A table-top robot needs a plate between its foot and a slotted table. Positions count from the robot's axis; y runs along the slots.

- The foot has M8×20 screws at (±45, ±45) mm, which reach 7.5 mm below its sole. It locates on two 4 mm pins at (±55, 0), each 10 mm long and 4 mm proud of the plate.
- The table's slots lie 50 mm apart. Its M6 nuts start 4.5 mm below the surface and need at least 5.5 mm of thread. The bolts are M6×20 with 1.6 mm washers of Ø12.
- The bolts must be reachable with the foot in place. The foot's rounded corners pass through (±50, ±54) and (±44, ±57).
- The plate stays within 150 × 200 mm.
- The arm can tip the foot with 204 N m at peak.
- Dry indoor use, 1,000 plates a year.

Thickness is settled from both sides. The foot screws reach 7.5 below the sole, so a plate thinner than that would let them press on the table. The table bolts have 20 − 1.6 − 4.5 = 13.9 left for plate and nut: 8 of plate leaves 5.9 in the nut, while 10 would leave only 3.9.

The blank is laser cut from S235 to 120 × 160 with 4 mm corners. The holes are then drilled, tapped and reamed, as a cut edge would not hold a pin. The table bolts sit at (±50, ±69), two slot pitches apart, and their washers clear the foot by 7. When the arm tips about the plate's long edge, the two far bolts share 204 N m on a 110 lever, 0.93 kN each. The pin holes go right through and keep 3 to the edge. Edges are broken by 0.3, and zinc keeps off rust.

CAD program (CadQuery, mm):

```python
"""Base plate."""

import cadquery as cq

BREAK = 0.3  # cut edges that a hand meets
CLEAR = {2: 2.4, 2.5: 2.8, 3: 3.4, 4: 4.5, 5: 5.5, 6: 6.6, 8: 9}


def paired(*points):
    return tuple((x, y * side) for x, y in points for side in (1, -1))


PLATE, PLATE_CORNER, PLATE_BOLTS = (120, 160, 8), 4, paired((50, 69), (-50, 69))  # two pitches of the table's slots
FOOT_SCREWS = paired((45, 45), (-45, 45))
FOOT_DOWELS, FOOT_PIN = ((55, 0), (-55, 0)), 4  # the first stands in a hole of the foot, the second in a slot

result = (
    cq.Workplane("XY")
    .box(*PLATE, centered=(True, True, False))
    .edges("|Z").fillet(PLATE_CORNER)
    .faces("|Z").edges().chamfer(BREAK)
    .faces(">Z").workplane()
    .pushPoints(PLATE_BOLTS).hole(CLEAR[6])
    .pushPoints(FOOT_SCREWS).hole(8)
    .pushPoints(FOOT_DOWELS).hole(FOOT_PIN)
)
```
